Behind each rear wheel of a transfer aid, a length of bare steel leg shows between the body's moulded cover and the rubber end cap. We want it covered, so that nothing catches on bedding or trousers and it wipes clean.

Measured from the floor and rearward from the wheel's axle:
- leg: tube 20 wide, 30 high, underside at 15
- moulded cover: ends at 89
- rubber cap: starts at 170, 34 wide, from 5 to 55 high
- M4 thread, flush in the leg's underside, on its centre line at 103.

The part slides on from the rear before the cap goes on. Keep everything at least 8 above the floor and below 70. It carries no load beyond knocks from shoes. Disinfectant, daily. Quantity: 600 a year, one shape for both legs.

It is a light cover with a closed look, so I mould it in polypropylene, which is tough and stands disinfectant. The shape is simple enough for a small tool with a straight draw.

It is a box 34 wide, to match the cap, 42 high and 79 long, with 2.5 walls and 0.5 degrees of draft. The rear end is fully open for the core. The front end is closed but for a 20.4 × 30.4 hole that fits round the leg.

The box is wider and taller than the leg, so ribs, two on each side and one on top, keep it centred. In the model they are still 1 mm thick at the open end, but the draft on their flanks brings them to 2.3 at the front, nearly as thick as the wall, and sink marks would show outside. Before the tool is cut they should start at 0.8, with 0.25 degrees on their flanks, which makes 1.5 at the front. The floor has no rib: one M4 screw from below draws it against the leg's underside. The screw's head stays about 10 above the floor. Its 4.8 hole lies across the draw, so it is drilled afterwards instead of paying for a slide. The gate sits on the rear rim, where the cap hides it. The top of that rim lies 54 above the floor, and rises to about 54.7 as the screw draws the drafted floor flat on the leg, which keeps it just below the cap's top at 55. With a top 2 higher, a sharp edge would stand up to 1.7 above the cap and could catch cloth.

The model, in CadQuery:

```python
"""Leg sleeve.

The origin is on the leg's middle line at the open rear end, 30 above the floor and 170 behind the wheel's axle; z runs forward and y up.
SLEEVE_FRONT, SLEEVE_END and SLEEVE_SCREW count rearward from a line 125 ahead of the axle.
"""

import math
import cadquery as cq

LEG_TOP = 45
LEG_WALL = 3
TUBE_INSIDE_R = 1
LEG_R = LEG_WALL + TUBE_INSIDE_R
LEG_W = 20
LEG_H = 30
LEG_Z = LEG_TOP - LEG_H / 2
COVER_HOLE = 4.8
SLEEVE_W, SLEEVE_LOW, SLEEVE_TOP, SLEEVE_FRONT, SLEEVE_END = 34, 11.8, 54, 216, 295  # the screw lifts the rear rim by 0.7, still below the cap's top at 55
SLEEVE_WALL, SLEEVE_DRAFT, SLEEVE_RIB, SLEEVE_PLAY, SLEEVE_SCREW = 2.5, 0.5, 1, 0.2, 228


def tan(degrees):
    return math.tan(math.radians(degrees))


def leg_cover_section(width, low, top, inset=0):
    """Round the leg's middle line, with y up."""
    u, bottom, head = width / 2 - inset, low - LEG_Z + inset, top - LEG_Z - inset
    return (
        cq.Sketch()
        .polygon([(u, bottom), (u, head), (-u, head), (-u, bottom), (u, bottom)])
        .vertices("<Y")
        .fillet(5 - inset)
        .reset()
        .vertices(">Y")
        .fillet(10 - inset)
        .reset()
    )


SLEEVE_L, SLEEVE_SCREW_AT = SLEEVE_END - SLEEVE_FRONT, SLEEVE_END - SLEEVE_SCREW


def sleeve_moulding():
    """Along z from its open rear end. Its screw draws the floor up against the leg, and ribs centre it."""
    reach, rib = SLEEVE_PLAY + SLEEVE_L * tan(SLEEVE_DRAFT), 10  # from the leg to the ribs at the open end; the ribs run into the wall
    body = (
        cq.Workplane("XY")
        .placeSketch(leg_cover_section(SLEEVE_W, SLEEVE_LOW, SLEEVE_TOP))
        .extrude(SLEEVE_L, taper=SLEEVE_DRAFT)
        .faces(">Z")
        .edges()
        .fillet(1.5)
    )
    cavity_section = (
        leg_cover_section(SLEEVE_W, SLEEVE_LOW, SLEEVE_TOP, SLEEVE_WALL)
        .rarray(LEG_W + 2 * reach + rib, LEG_H / 2, 2, 2)
        .rect(rib, SLEEVE_RIB, mode="s")
        .reset()
        .push([(0, LEG_H / 2 + SLEEVE_PLAY + reach + rib / 2)])
        .rect(SLEEVE_RIB, rib, mode="s")
        .reset()
    )
    cavity = (
        cq.Workplane("XY")
        .placeSketch(cavity_section)
        .extrude(SLEEVE_L - SLEEVE_WALL, taper=SLEEVE_DRAFT)
    )
    leg_opening = (
        cq.Workplane("XY", origin=(0, SLEEVE_PLAY, SLEEVE_L - SLEEVE_WALL))
        .rect(LEG_W + 2 * SLEEVE_PLAY, LEG_H + 2 * SLEEVE_PLAY)
        .extrude(SLEEVE_WALL)
        .edges("|Z")
        .fillet(LEG_R)
    )
    return body.cut(cavity).cut(leg_opening)


screw_hole = (
    cq.Workplane("XZ", origin=(0, 0, SLEEVE_SCREW_AT))
    .circle(COVER_HOLE / 2)
    .extrude(LEG_H)
)

result = sleeve_moulding().cut(screw_hole)
```
